Trunk of a hand-folded toy robot and coin case, ribbed like stacked coins. Datum: centre of the underside, z up, front +y, mm.
- Neighbours: 32 diameter; top seam z 33.
- Arms, 6 wide, 3.2 thick: 1 × 9 pins along y at x ±14, z 28.4; they fold flush, no hole behind.
- Legs, 11.6 wide, backs at x ±11.45, tops at z 24.5, slide down 12. A pip on each side, 1.6 across, stands 0.12 proud at folded z 0.6. A 4.2 × 10 key (folded centre z 18.6) joins each to an inner carrier, back at x ±6.9, which needs backing while screwed. The carrier's spring leaf rubs on the body's inner wall at y ±8.6, z 5 to 20.2.
- Lid: 1.2 × 8 pin along x at y −14, z 30.9; tab 5.5 wide, 4.7 deep; opens 110°; pushes down 380 N.
- Coins: 23.5 diameter, centred y 0.7, above z 26.7; store deck 29.7 × 1, flush with seam.
- ST2.2 screws from below: store at (0, 0.7, 1.3), hinge tie at (0, −11.9, 1.9), which pulls up 380 N as the lid pushes down.
- 100,000 a year.

Coins inside and arms outside compete for the same 16 mm of radius. The arm recesses are 3.4 deep, which leaves about 0.7 of wall beside the coins. Zinc fills that in a hot-chamber die. One core forms the inside, and slides form the ribbed wall and the channels.

The lid's pin lies in half-round seats that open upward, in a 2.5 wide rib on each side of the tab. No hole shows outside, and the seats bear 380 / (1.2 × 2.2) = 144 MPa. The edge beside the tab is rounded to 2.6, so that the lid's rim can swing past.

The shoulder holes are drilled blind from a notch at the front. Slots 22 long let the leg keys travel 12 and stop them at both ends. Two posts behind each carrier take the screwdriver's thrust with the leg drawn out. The floor is 1 thick, raised to pads at the two screws.

CAD program (CadQuery, mm):

```python
"""Body."""

from math import radians, tan
import cadquery as cq

R = 16  # body, lid, visor and feet
PLAY, GAP = 0.1, 0.2  # a side in forks and channels, and where one piece swings past another
SKIN = 1
CORNER = 0.5
DRAFT, CORE_DRAFT, SLIDE_DRAFT = 1, 0.8, 0.55  # degrees: as a rule, on deep cores, on faces that guide
SLOPE, CORE_SLOPE, SLIDE_SLOPE = (tan(radians(angle)) for angle in (DRAFT, CORE_DRAFT, SLIDE_DRAFT))
LID_PIN = (1.2, 8)
SHOULDER_PIN = (1, 9)
PIN_LONG = 0.5  # as sold, a pin may be so much over its length
DRILL_POINT = 118
SCREW_D = 2.2
HEAD_D = 3.8
HEAD_H = 1.1
SEAT_T = 1.9
BODY_H, BODY_EDGE = 33, 0.2
GROOVE_PITCH, GROOVE_COUNT = 2.8, 7
GROOVE_W, GROOVE_FLOOR_W, GROOVE_DEPTH = 0.7, 0.2, 0.4
GROOVES = [BODY_H - GROOVE_PITCH * (k + 1) for k in range(GROOVE_COUNT)]
RECESS_TOP, CHANNEL_TOP = GROOVES[0] + GROOVE_W / 2 + PLAY, GROOVES[2]
ROOM_R, PAD_R, PAD_Z, STRAP_Z = 14.95, 3.5, 1.3, SEAT_T  # pads on the floor for the coin store and the hinge strap
ROOM_LOW_X, ROOM_HIGH_X, LEDGE_Z = 10.25, 11.95, 25.5  # flats behind the channels and the recesses
NOOK_Y, NOOK_Z = 7, 20.6  # the corners beside the channels are cored out above the leaves' way
REBATE_Z = 31.7
HINGE_Y, HINGE_DROP = -14, 2.1
HINGE_Z = BODY_H - HINGE_DROP
TAB_W = 5.5
NOTCH_DEPTH = 5.1
RELIEF_R = 2.6  # rounds the body's edge on each side of the notch
KNUCKLE_Y, HINGE_RIB_W = -12.7, 2.5  # inner face of the tab and of the ribs beside it
SEAT_X, SEAT_DRAFT = (LID_PIN[1] + PIN_LONG) / 2 + PLAY, 3  # the pin's half-round seats in the ribs, with flanks that lead it in
STRAP_Y = -11.9
SHOULDER_X, SHOULDER_Z, ELBOW_X = 14, 28.4, 14.2
SPOT_Y, SPOT_W, SPOT_SINK = SHOULDER_PIN[1] / 2 + PLAY, 1.6, 1.2
ARM_W = 6
ARM_BACK = 1.4
RECESS_X = ELBOW_X - ARM_BACK - GAP
ANKLE_X, LEG_W, LEG_BACK, HIP_TRAVEL = 12.85, 11.6, 1.4, 12
FOOT_IN = 3.15
BASE_GAP = 0.25  # between the folded feet and the body
ANKLE_Z = -FOOT_IN - BASE_GAP  # on the body, with the leg pushed home
CHANNEL_X = ANKLE_X - LEG_BACK
PIP_Z = 4
PIP_D = 1.6
PIP_H = 0.12
PIP_WAY_Z = ANKLE_Z + PIP_Z + PIP_D / 2 + GAP  # on the body: up to here the channel is wider by the pips
KEY_W, KEY_L, KEY_Z = 4.2, 10, 6.6  # KEY_Z: its middle, with the leg drawn out
RAIL_X = 9.7
CARRIER_T = 2
LEAF_X = 8.9
POST_X, POST_Y, POST_W, POST_Z, POST_PLAY = 5.3, 3.6, 1.8, 8.5, 0.15  # two posts hold a carrier in its slot for the screw
CUP_Y = 0.7
FAR = 50  # past every piece


def cone(z0, z1, r0, r1, y=0):
    """A drafted upright round."""
    return cq.Workplane(obj=cq.Solid.makeCone(r0, r1, z1 - z0, cq.Vector(0, y, z0)))


def prism(plane, corners, half=FAR):
    """An outline, drawn out to both sides of its plane."""
    return cq.Workplane(plane).polyline(corners).close().extrude(half, both=True)


def flats(z0, z1, x0, x1):
    """What lies between two drafted flats at plus and minus x."""
    return prism("XZ", [(-x0, z0), (x0, z0), (x1, z1), (-x1, z1)])


def side_pocket(x, width, z0, z1, depth=6, taper=DRAFT):
    """A pocket whose floor lies at x and which opens toward +x."""
    grow = depth * tan(radians(taper))
    return (
        cq.Workplane("YZ", origin=(x, 0, (z0 + z1) / 2))
        .rect(width, z1 - z0)
        .workplane(offset=depth)
        .rect(width + 2 * grow, z1 - z0 + 2 * grow)
        .loft()
    )


def ring_grooves(heights):
    """The grooves of the ribbed band, about the body's axis."""
    flank = (GROOVE_W - GROOVE_FLOOR_W) / 2
    sections = cq.Workplane("XZ")
    for z in heights:
        sections = sections.polyline([
            (R - GROOVE_DEPTH, z - GROOVE_FLOOR_W / 2),
            (R + GROOVE_DEPTH, z - GROOVE_W / 2 - flank),
            (R + GROOVE_DEPTH, z + GROOVE_W / 2 + flank),
            (R - GROOVE_DEPTH, z + GROOVE_FLOOR_W / 2),
        ]).close()
    return sections.revolve(360, (0, 0, 0), (0, 1, 0))


def blind_hole(x, z, pin):
    """A drilled hole along y that ends behind a spring pin whose middle lies at y = 0. It opens toward +y."""
    r, end = pin[0] / 2, -pin[1] / 2 - PLAY
    tip = end - r / tan(radians(DRILL_POINT / 2))
    return (
        cq.Workplane("XY", origin=(x, 0, z))
        .polyline([(0, tip), (r, end), (r, FAR), (0, FAR)])
        .close()
        .revolve(360, (0, 0, 0), (0, 1, 0))
    )


def screw_seat(y, depth=SEAT_T):
    """Countersink and clearance hole for an ISO 7050 head that lies flush in the underside."""
    mouth, hole, sunk = HEAD_D / 2 + PLAY, SCREW_D / 2 + PLAY, HEAD_H - PLAY
    return (
        cq.Workplane("XZ", origin=(0, y, 0))
        .polyline([(0, 0), (0, depth), (hole, depth), (hole, sunk), (mouth, sunk + hole - mouth), (mouth, 0)])
        .close()
        .revolve(360, (0, 0, 0), (0, 1, 0))
    )


def body_room():
    """The hollow of the body, with the hinge's notch and the seats for the lid's pin."""
    notch, pin_r, post_face = TAB_W / 2 + PLAY, LID_PIN[0] / 2, LEAF_X - CARRIER_T - POST_PLAY
    post = (
        cq.Workplane("XY", origin=((POST_X + post_face) / 2, 0, SKIN))
        .rect(post_face - POST_X, POST_W)
        .extrude(POST_Z - SKIN, taper=DRAFT)
        .faces(">Z").edges(">X").chamfer(CORNER)
    )
    web = NOOK_Y + (LEDGE_Z - NOOK_Z) * SLOPE
    room = (
        flats(NOOK_Z, BODY_H, ROOM_HIGH_X - (BODY_H - NOOK_Z) * SLIDE_SLOPE, ROOM_HIGH_X)
        .cut(prism("YZ", [(-web, NOOK_Z), (web, NOOK_Z), (NOOK_Y, LEDGE_Z), (-NOOK_Y, LEDGE_Z)]))
        .union(flats(SKIN, LEDGE_Z, ROOM_LOW_X - (LEDGE_Z - SKIN) * SLIDE_SLOPE, ROOM_LOW_X))
        .intersect(cone(0, BODY_H, ROOM_R - BODY_H * CORE_SLOPE, ROOM_R))
        .faces("<Z").edges().fillet(CORNER)
    )
    # the screws' pads, and the posts behind the legs' carriers
    for y, top in ((CUP_Y, PAD_Z), (STRAP_Y, STRAP_Z)):
        room = room.cut(cone(SKIN, top, PAD_R + top - SKIN, PAD_R, y=y))
    for y in (POST_Y, -POST_Y):
        placed = post.translate((0, y, 0))
        room = room.cut(placed).cut(placed.rotate((0, 0, 0), (0, 0, 1), 180))
    # a rib behind each side of the notch
    grow = REBATE_Z * CORE_SLOPE
    ribs = (
        cq.Workplane("XY")
        .pushPoints([(s * (notch + HINGE_RIB_W / 2), KNUCKLE_Y + grow - R / 2) for s in (1, -1)])
        .rect(HINGE_RIB_W + 2 * grow, R)
        .extrude(REBATE_Z, taper=CORE_DRAFT)
    )
    room = room.cut(ribs)
    # rebate for the coin cup's deck
    room = room.union(cq.Workplane("XY", origin=(0, 0, REBATE_Z)).circle(ROOM_R).extrude(BODY_H - REBATE_Z))
    # the notch, and a seat for each end of the pin
    mouth, floor = notch + NOTCH_DEPTH * SLOPE, BODY_H - NOTCH_DEPTH
    gate = prism("XZ", [(-notch, floor), (notch, floor), (mouth, BODY_H), (-mouth, BODY_H)], half=R / 4)
    funnel = pin_r + HINGE_DROP * tan(radians(SEAT_DRAFT))
    seats = (
        cq.Workplane("YZ", origin=(0, HINGE_Y, HINGE_Z))
        .moveTo(-pin_r, 0)
        .threePointArc((0, -pin_r), (pin_r, 0))
        .lineTo(funnel, HINGE_DROP)
        .lineTo(-funnel, HINGE_DROP)
        .close()
        .extrude(SEAT_X, both=True)
    )
    return room.union(gate.translate((0, -R, 0))).union(seats)


def body_side():
    """The leg's channel, the arm's recess above it, and the slot for the leg's key, on the +x side."""
    key_slot = cq.Workplane("XY", origin=(RAIL_X, 0, KEY_Z - KEY_L / 2)).box(
        CHANNEL_X - RAIL_X, KEY_W + 2 * GAP, KEY_L + HIP_TRAVEL, centered=(False, True, False)
    )
    return (
        side_pocket(CHANNEL_X, LEG_W + 2 * PLAY, -1, CHANNEL_TOP)
        .union(side_pocket(CHANNEL_X, LEG_W + 2 * (PLAY + PIP_H), -1, PIP_WAY_Z))
        .union(side_pocket(RECESS_X, ARM_W + 2 * PLAY, CHANNEL_TOP - 1, RECESS_TOP))
        .union(key_slot)
    )


def hinge_relief():
    """The corner that the lid's rim sweeps as it opens."""
    origin = (0, RELIEF_R - R, BODY_H - RELIEF_R)
    rim = cq.Workplane("YZ", origin=origin).circle(RELIEF_R).extrude(R, both=True)
    return cq.Workplane("YZ", origin=origin).center(-R / 2, R / 2).rect(R, R).extrude(R, both=True).cut(rim)


def make_body():
    """The ribbed drum that carries everything else."""
    body = cq.Workplane("XY").circle(R).extrude(BODY_H).faces("<Z").edges().chamfer(BODY_EDGE)
    body = body.cut(ring_grooves(GROOVES)).cut(body_room())
    side = body_side()
    body = body.cut(side).cut(side.rotate((0, 0, 0), (0, 0, 1), 180))
    body = body.cut(hinge_relief())
    for y in (CUP_Y, STRAP_Y):
        body = body.cut(screw_seat(y))
    length, grow = 2 * (R - SHOULDER_X) + SPOT_W, R / 2 * tan(radians(2 * DRAFT))
    for s in (1, -1):
        # the notch runs out through the wall, and leaves no skin beside the drill
        notch = (
            cq.Workplane("XZ", origin=(s * R, SPOT_Y, SHOULDER_Z))
            .slot2D(length, SPOT_W)
            .workplane(offset=-R / 2)
            .slot2D(length + 2 * grow, SPOT_W + 2 * grow)
            .loft()
        )
        # a cast cone centres the drill, and its rim leads the pin in
        spot = (
            cq.Workplane("XY", origin=(s * SHOULDER_X, SPOT_Y, SHOULDER_Z))
            .polyline([(0, -SPOT_SINK / 2), (SPOT_SINK / 2, 0), (0, 0)])
            .close()
            .revolve(360, (0, 0, 0), (0, 1, 0))
        )
        body = body.cut(notch).cut(spot).cut(blind_hole(s * SHOULDER_X, SHOULDER_Z, SHOULDER_PIN))
    return body


result = make_body()
```
